A translucent polypropylene vial carries a lasered 2D code in its hollow foot, and this piece bears that code. Measured up from the bench, the foot's pocket is 7.5 mm square with 1.6 mm corner radii, narrows by half a degree a side, and has a roof over its flats at 3.8 mm; the corners run 1 mm higher. Each corner has a bead 0.25 mm high, its crest from 2.64 to 2.79 mm, with a 45 degree ramp above it. The vial's floor bulges through the roof, 5.97 mm across there and down to 3.3 mm, with a gate stub to 2.9 mm. The code needs a flat 5 mm square, at most 0.5 mm above the bench without touching it. It must resist a 10 N pull, from -196 to +121 °C. We fit 5 million a year, once each, by pressing in.

Contrast and cold decide the material: black, laser-markable medical polypropylene, which shrinks with the vial. It is injection moulded as a square cup, 3.5 mm high, with the code face 0.3 mm off the bench. That face keeps a flat 5.5 mm square inside its rounded edges.

Eight slits down to the 1.2 mm floor turn the corners into spring arms. Each has a lip reaching the pocket's wall, with a lead-in of about 30 degrees above it and a 45 degree catch below. The catch overlaps the bead's ramp by 0.04 mm when home, so the arms stay sprung and pull the piece upward. The tongues left in the flats meet the roof and stop it.

The hollow is 2.3 mm deep, which gives the arms their length and clears the bulge and stub. Its walls slope at 8 degrees, which thins the arms toward their tips. Outside, 3 degrees of draft lets the core shut off cleanly in the slits. The tongues pass the bulge by only 0.04 mm at the roof, so that gap needs checking on first mouldings.

The part in CadQuery (millimetres):

```python
"""Code insert. A cup whose flat underside takes the lasered Data Matrix code.

The part's z = 0 is that underside, 0.3 mm above the bench.
"""

from math import radians, sqrt, tan
import cadquery as cq

DRAFT, BLEND_R = 0.5, 0.3  # degrees on the cores; radius in moulded corners
POCKET_W, POCKET_R = 7.5, 1.6
BEAD = 0.25
INSERT_H = 3.5
INSERT_WALL, INSERT_FLOOR = 0.55, 1.2  # at the rim; the floor is the arms' root
INSERT_DRAFT, HOLLOW_DRAFT = 3, 8  # outside, where the core shuts off in the slits; inside, so that the arms taper
RECESS = 0.3  # keeps the code off the bench
PLAY, CORNER_PLAY = 0.15, 0.05  # a side: at the flats, and between bead and arm; the lips reach the pocket's wall
LIP_L, LIP_LEAD_L, RIM_LEAD = 0.3, 0.5, 0.15  # the lip's land; its lead-in of 30 degrees, and the flats'
SLIT_AT, SLIT_W, SLIT_TOP_W, SLIT_R = 1.1, 0.6, 0.8, 0.25  # from the middle of each flat
LIP_Z = INSERT_H - LIP_LEAD_L - LIP_L


def outline(z, flat, corner):
    """The pocket's section at height z, drawn in by so much at its flats and at its corners."""
    draft = z * tan(radians(DRAFT))
    width = POCKET_W - 2 * (draft + flat)
    radius = POCKET_R - draft + (corner - sqrt(2) * flat) / (sqrt(2) - 1)
    return cq.Sketch().rect(width, width).vertices().fillet(radius)


def make_insert_body():
    """The insert's outside, with a lip at each corner."""
    neck = BEAD + CORNER_PLAY
    neck_z = LIP_Z - neck
    draft = neck_z * tan(radians(INSERT_DRAFT))
    # Height, and inset at flats and corners: code face, neck, lip, rim
    rows = [(0, PLAY + draft, neck + draft), (neck_z, PLAY, neck), (LIP_Z, PLAY, 0),
            (LIP_Z + LIP_L, PLAY, 0), (INSERT_H, PLAY + RIM_LEAD, neck)]
    sections = [outline(RECESS + LIP_Z, *inset).moved(cq.Location(cq.Vector(0, 0, z))) for z, *inset in rows]
    return (
        cq.Workplane("XY")
        .placeSketch(*sections)
        .loft(ruled=True)
        .faces("<Z").edges().fillet(BLEND_R)
    )


body, depth = make_insert_body(), INSERT_H - INSERT_FLOOR

# Hollow for the tube's floor
hollow = (
    cq.Workplane(cq.Plane(origin=(0, 0, INSERT_H), xDir=(1, 0, 0), normal=(0, 0, -1)))
    .placeSketch(outline(RECESS + LIP_Z, PLAY + INSERT_WALL, BEAD + CORNER_PLAY + INSERT_WALL))
    .extrude(depth, taper=HOLLOW_DRAFT)
    .faces("<Z").edges().fillet(BLEND_R)
)

# Slits that free the four arms; the tongues between them are the stops
slit_profile = (
    cq.Sketch()
    .polygon([(-SLIT_W / 2, 0), (SLIT_W / 2, 0), (SLIT_TOP_W / 2, depth), (-SLIT_TOP_W / 2, depth), (-SLIT_W / 2, 0)])
    .vertices("<Y").fillet(SLIT_R)
)
slit = (
    cq.Workplane("XZ", origin=(SLIT_AT, 0, INSERT_FLOOR))
    .placeSketch(slit_profile)
    .extrude(POCKET_W, both=True)
)
slits = slit.union(slit.translate((-2 * SLIT_AT, 0, 0)))

result = body.cut(hollow).cut(slits).cut(slits.rotate((0, 0, 0), (0, 0, 1), 90))
```
